Between a crawler's drive shaft and its track sprocket sits a hub that has to pass 215 N m at peak, in both directions. Measured from the shaft's collar, against which it rests, the hub's seat on the shaft is 87.5 mm long and ground to 25.03 mm, with an 8 mm wide, 80 mm long key standing 3 mm proud. The sprocket is a 15 mm plate with its outer face at 87.5 mm, a 48.4 mm bore and four 11 mm holes on a 76 mm circle for M10 x 25 bolts put in from outside. Worn sprockets are changed with the hub left in place, and come off over the 47 mm bearing on the shaft's outer end. The track's guide lugs sweep to within 69 mm of the axis. 400 a year, running in mud and grit.

The hub stays and the sprocket is replaced, so the threads belong in the hub. I turn it from C45, which takes the key's pressure of about 80 MPa and holds a thread through repeated changes.

The barrel is 48 mm in diameter and centres the sprocket's bore over 14 of its 15 mm, up to the end's 1 mm chamfer. Behind the plate is a 96 mm flange, 12 mm thick, with four M10 holes right through; the bolts fill 10 mm of thread. At 48 mm radius the flange clears the guide lugs by 21 mm. Peak torque puts 215 / 0.038 / 4 = 1.4 kN on each bolt.

The bore is reamed to 25 mm, 0.03 under the shaft. Warmed by 130 degrees it opens by 0.037 mm. That leaves only 0.007 mm of play, and a shaft at the top of r6, 25.041 mm, would still bind, so the warm hub goes on under a press, in one stroke up to the collar, and grips as it cools. The keyway is broached through, 3.3 mm deep, and leaves 8.2 mm of wall above it. Painted outside.

CAD program (CadQuery, mm):

```python
"""Sprocket hub."""

import cadquery as cq

KEYWAY_DEPTH = 3.3
TRACK_X = 340
SPROCKET_T = 15
HUB_D, HUB_FLANGE_D, HUB_FLANGE_T, HUB_PCD, HUB_X = 48, 96, 12, 76, 260  # the sprocket comes off over the bearing
HUB_L = TRACK_X + SPROCKET_T / 2 - HUB_X
SHAFT_D = 25

seat = HUB_L - SPROCKET_T
reach = SHAFT_D / 2 + KEYWAY_DEPTH

flange = (
    cq.Workplane("XY", origin=(0, 0, seat))
    .circle(HUB_FLANGE_D / 2)
    .polarArray(HUB_PCD / 2, 45, 360, 4)
    .circle(10 / 2)
    .extrude(-HUB_FLANGE_T)
)
keyway = cq.Workplane("XY").center(reach / 2, 0).rect(reach, 8).extrude(HUB_L)

result = (
    cq.Workplane("XY")
    .circle(HUB_D / 2)
    .extrude(HUB_L)
    .union(flange)
    .cut(cq.Workplane("XY").circle(SHAFT_D / 2).extrude(HUB_L))
    .faces("<Z or >Z")
    .edges()
    .chamfer(1)
    .cut(keyway)
)
```
